A mower's tubular bumper has a hoop whose two sides lean toward each other, and a cross-member is wanted between them to back the push plate's upper edge. All sizes lie in the hoop's plane and count from the middle of the lower bumper tube. The hoop's sides are 38 mm tubes, whose centre lines pass 394.5 mm left and right at a height of 262 mm and lean inward, 40 degrees from the horizontal. The push plate lies against the tubes' front; its upper edge is 206 mm up at the middle and rises to 250 mm toward the sides. In the worst case growth presses with 2,800 N on the middle, square to the plane. 200 a year are built, for outdoor use.

The piece is a beam 789 mm long between the hoop's sides, loaded in the middle. Taken as free at its ends, it sees 2,800 N x 0.789 m / 4 = 552 N m. A 38 x 2 mm tube has 1.93 cm³, so the stress is 286 MPa. That is too much for S235 and within S355.

The tube has one shallow bend of 100 mm radius, about 13 degrees, so that its middle lies 45 mm lower than its ends. Its centre line thus keeps 10 to 14 mm above the plate's edge along most of the width. A straight tube would leave the plate's middle without backing. The plate stands about 3 mm off the tube there and touches it only when pressed in.

Both ends are coped to the hoop's 38 mm tubes, which lets them be welded all round without filler pieces.

CAD program (FreeCAD, mm):

```python
"""Bumper brace."""

import FreeCAD as App
import Part
from FreeCAD import Vector
from math import atan2, cos, sin, tan

SIDES = (-1, 1)  # right, left
COPE_PLAY = 0.05  # of a sawn cope round its tube
PIPE, PIPE_WALL, PIPE_BEND = 38, 2, 100
HOOP_U, HOOP_KNEE, HOOP_SHOULDER, HOOP_V = 480, 190, 264, 372
BRACE_V, BRACE_END_V = 216, 262


def on_hoop(v):
    """The point of the bumper hoop's sloping run at height v."""
    return HOOP_U + (HOOP_SHOULDER - HOOP_U) * (v - HOOP_KNEE) / (HOOP_V - HOOP_KNEE), v


def barrel(a, b, d):
    """A cylinder from a to b."""
    return Part.makeCylinder(d / 2, (b - a).Length, a, b - a)


def bent_path():
    """The centre line through the brace's ends, with its bend in the middle."""
    u, v = on_hoop(BRACE_END_V)
    slope = atan2(v - BRACE_V, u)
    back = PIPE_BEND * tan(slope)
    bend_u, bend_v = back * cos(slope), BRACE_V + back * sin(slope)
    start, end = Vector(-u, v, 0), Vector(u, v, 0)
    a, b = Vector(-bend_u, bend_v, 0), Vector(bend_u, bend_v, 0)
    middle = Vector(0, BRACE_V + PIPE_BEND / cos(slope) - PIPE_BEND, 0)
    return Part.Wire([
        Part.LineSegment(start, a).toShape(),
        Part.Arc(a, middle, b).toShape(),
        Part.LineSegment(b, end).toShape(),
    ])


def cope_axes():
    """Where the hole saw meets the coped ends of the brace, and its way."""
    u, v = on_hoop(BRACE_END_V)
    way = (HOOP_SHOULDER - HOOP_U, HOOP_V - HOOP_KNEE)
    return [(Vector(s * u, v, 0), Vector(s * way[0], way[1], 0).normalize()) for s in SIDES]


def make_bumper_brace():
    path = bent_path()
    u, v = on_hoop(BRACE_END_V)
    start, way_in = Vector(-u, v, 0), Vector(u, BRACE_V - v, 0)
    outer, inner = [
        path.makePipeShell([Part.Wire(Part.Circle(start, way_in, r).toShape())], True, False)
        for r in (PIPE / 2, PIPE / 2 - PIPE_WALL)
    ]
    tube = outer.cut(inner)
    for at, way in cope_axes():
        tube = tube.cut(barrel(at - way * (1.2 * PIPE), at + way * (1.2 * PIPE), PIPE + COPE_PLAY))
    return tube


result = make_bumper_brace()
Part.show(result)
```
